This part carries the front bearing of a dividing head's spindle in the iron body. Lengths are from the body's front face.

- Body: 68 mm bore on the spindle line; three M4 threads, 13 mm deep, on a 76 mm circle, one straight above. Below, the worm's 32 mm cross bore opens the spindle's bore from 11.8 mm behind the face backward, 46 mm wide at the bearing's back face.
- Bearing 32007: its outer ring, 62 mm across and 14 mm wide, fits tightly, with its back face 19 mm behind.
- Spindle, bearing and a 64 mm worm wheel behind it go in from the front as one unit.
- The spindle's flange, 66 mm across, runs from 1 to 8 mm in front. A wider plate turns right ahead of it.
- Worm parts leave 22.5 mm of depth behind the face. A pin's bore above leaves 44 mm of radius in front.
- Load: 3,060 N radially, 1,000 N inward plus preload.
- Keep coolant and chips out without a rubbing seal. Turning is slow, by hand.
- 1,500 a year.

The 64 mm wheel must pass through the body, so a 62 mm bearing cannot sit in the body itself. A flanged sleeve goes in with the spindle and fills the 68 mm bore.

Round the bearing its wall is only 3 mm. The spigot is turned with 0.02 mm of play in the body, which backs the wall up and takes the radial load. Below, the worm's bore leaves only the front 6.8 mm of the ring backed. Even alone, that length takes the load at 3,060 / (62 × 6.8) = 7.3 MPa, which is little for cast iron; behind it, ring and sleeve bridge the opening. A lip 3 mm thick behind the outer ring takes the inward thrust. The thrust reaches the flange through a neck of only 0.93 mm, between the corner under the flange and the step of the front bore. This is the weakest spot: 1,000 N on its 196 mm² is 5 MPa, with preload and bending on top, so no relief groove may be cut in that corner. The tool leaves a radius there, of 0.4 mm at most, and the body's bore is drawn with a sharp mouth. That mouth must get a 0.5 mm chamfer, or the flange rides on the radius and does not sit on the face. The ring is pressed in with 0.02 mm of interference. That swells the spigot by about 0.014 mm, so only some 0.006 mm of its play is left.

The 7 mm flange reaches forward round the spindle's flange. It leaves a gap of 0.2 mm over 5.5 mm of length, which is packed with grease and keeps chips out without rubbing. The flange is 86 mm across, 1 mm inside the pin's bore. Its three screw heads are sunk 4.2 mm, below the front face, because the plate turns 1 mm ahead.

It is turned from cast-iron bar. Spigot and bearing bore are cut in one chucking, so the spindle runs true to the body.

The part in CadQuery (millimetres):

```python
"""Bearing seat. Its rim stands on the body's face and closes round the spindle's flange as a greased gap seal.

z = 0 is the lip's back face, 22 mm behind the body's front face; z points to the front, and -y points up."""

import cadquery as cq

SNUG = 0.02
TIGHT = 0.02
EDGE = 0.5
CLEAR = {4: 4.5, 5: 5.5, 6: 6.6, 8: 9, 10: 10.5}  # clearance holes, ISO 273
COUNTERBORE = {4: 7.5, 5: 9.5, 6: 11}
FRONT = 30
CAVITY_D = 68
BEARING_OD = 62
BEARING_Y = 11
FLANGE_D = 66
FLANGE_Y = 31
SEAT_D, SEAT_T = 86, 7
SEAT_LIP, SEAT_LIP_D, SEAT_SCREWS_R, SEAT_SINK, LABYRINTH = 3, 56, 38, 4.2, 0.2
SEAT_Y = BEARING_Y - SEAT_LIP
SEAT_L = FRONT + SEAT_T - SEAT_Y

mouth = FLANGE_Y - EDGE - SEAT_Y
seat = (
    cq.Workplane("XY")
    .circle((CAVITY_D - SNUG) / 2)
    .extrude(SEAT_L - SEAT_T)
    .faces("<Z").edges().chamfer(EDGE)
    .faces(">Z").workplane()
    .circle(SEAT_D / 2)
    .extrude(SEAT_T)
    .faces(">Z").edges().chamfer(EDGE)
)
seat = (
    seat
    .faces(">Z").workplane().hole(FLANGE_D + 2 * LABYRINTH, SEAT_L - mouth)
    .faces(">Z").workplane().hole(BEARING_OD - TIGHT, SEAT_L - SEAT_LIP)
    .faces(">Z").workplane().hole(SEAT_LIP_D)
)
seat = (
    seat.edges("%CIRCLE")
    .filter(lambda e: abs(e.Center().z - mouth) < 0.01 and abs(2 * e.radius() - BEARING_OD) < 0.15)
    .chamfer(EDGE)
)
seat = (
    seat.faces(">Z").workplane(origin=(0, 0, SEAT_L))
    .polarArray(SEAT_SCREWS_R, -90, 360, 3)
    .cboreHole(CLEAR[4], COUNTERBORE[4], SEAT_SINK)
)

result = seat
```
